Background: an indoor robot car has a gear motor at each corner, hung below a flat deck, with the wheel directly on the motor's shaft. This part joins motor to deck.

Datum: shaft axis at the gearbox's front face; x along the car, y up, z outward to the wheel.
- Gearbox: 34 mm across, centred at y 7, reaching back from z 0. Boss 12 mm across and 6 mm long on the shaft axis. Two M3 threads at x ±13.5, y 7.
- Deck underside at y 28.5, with M3 screws at x ±15, z -8.5 and -32.5, and nuts below.
- Wheel's inner face at z 6.5.
- Floor at y -32.5; keep 15 mm clear.
- Wheel load: 16 N up at z 31, with 11 N sideways at the floor.
- 4,000 a year.

A leg against the gearbox's face and a foot under the deck are enough, so I fold one 2 mm blank once. 5052-H32 takes the 2 mm inside radius without cracking, and laser and press brake suit 4,000 a year.

The leg is 40 mm wide, 3 mm more than the gearbox on each side. Its round end follows the gearbox and stops at y -13, which is 19.5 mm above the floor. A 12.3 mm hole locates the boss. Motor screw heads 2.4 mm high stay 2.1 mm short of the wheel.

The foot runs back over the gearbox, away from the wheel, with 2.5 mm between them. Its nuts sit beside the gearbox's crown, where the round body falls away.

At the bend the moment is 16 x 30 + 11 x 59 = 1,130 N mm. A section of 40 x 2 mm sees 42 MPa, against a yield of about 190.

The model, in OpenSCAD:

```openscad
// Motor bracket.

$fn = 96;

HEIGHT = 115;
WHEEL_D = 65;
AXLE_Z = WHEEL_D / 2;
SHEET = 2;  // decks and brackets
STANDOFF_L = 50;
UPPER_Z = HEIGHT - SHEET;  // the decks' undersides
LOWER_Z = UPPER_Z - STANDOFF_L - SHEET;
M3_CLEAR = 3.4;
EAR_Y = 70.5;
FOOT_GRID = [30, 24];
BRACKET_W = 40;
BEND_R = 2;
FACE_Y = 91;  // the gearbox's face, on the inside of the leg
FOOT_TOP = LOWER_Z - AXLE_Z;
FOOT_L = 40;
FOOT_R = 3;
BOSS_CLEAR = 12.3;
OFFSET = 7;  // shaft from the motor's axis
MOUNT_PITCH = 27;  // two M3 in the face
MOTOR_AXIS = [0, OFFSET];

under = FOOT_TOP - SHEET;
toe = SHEET - FOOT_L;
eps = 0.01;

function arc(centre, r, from, to, steps = 24) =
    [for (i = [0:steps])
        let (a = from + (to - from) * i / steps)
        centre + r * [cos(a), sin(a)]];

// The leg with its round end and its holes, up to the height top.
module bracket_outline(top) {
    difference() {
        translate(MOTOR_AXIS) difference() {
            union() {
                circle(d = BRACKET_W);
                translate([-BRACKET_W / 2, 0])
                    square([BRACKET_W, top - OFFSET]);
            }
            for (x = [-1, 1] * MOUNT_PITCH / 2)
                translate([x, 0]) circle(d = M3_CLEAR);
        }
        circle(d = BOSS_CLEAR);
    }
}

// The bent sheet from the side: leg along x, foot down along y.
module angle() {
    bend = [under - BEND_R, -BEND_R];
    polygon(concat(
        [[-BRACKET_W, 0]],
        arc(bend, BEND_R, 90, 0),
        [[under, toe], [FOOT_TOP, toe]],
        arc(bend, BEND_R + SHEET, 0, 90),
        [[-BRACKET_W, SHEET]]
    ));
}

// The foot from the front, with its rounded toe and its holes.
module foot_outline() {
    difference() {
        hull() {
            for (x = [-1, 1] * (BRACKET_W / 2 - FOOT_R))
                translate([x, toe + FOOT_R]) circle(FOOT_R);
            translate([-BRACKET_W / 2, 0])
                square([BRACKET_W, SHEET + eps]);
        }
        for (x = [-1, 1] * FOOT_GRID[0] / 2, z = [-1, 1] * FOOT_GRID[1] / 2)
            translate([x, EAR_Y - FACE_Y + z]) circle(d = M3_CLEAR);
    }
}

intersection() {
    rotate([90, 0, 90])
        linear_extrude(BRACKET_W + 2 * eps, center = true) angle();
    linear_extrude(2 * FOOT_L, center = true) bracket_outline(FOOT_TOP + eps);
    rotate([90, 0, 0])
        linear_extrude(2 * BRACKET_W, center = true) foot_outline();
}
```
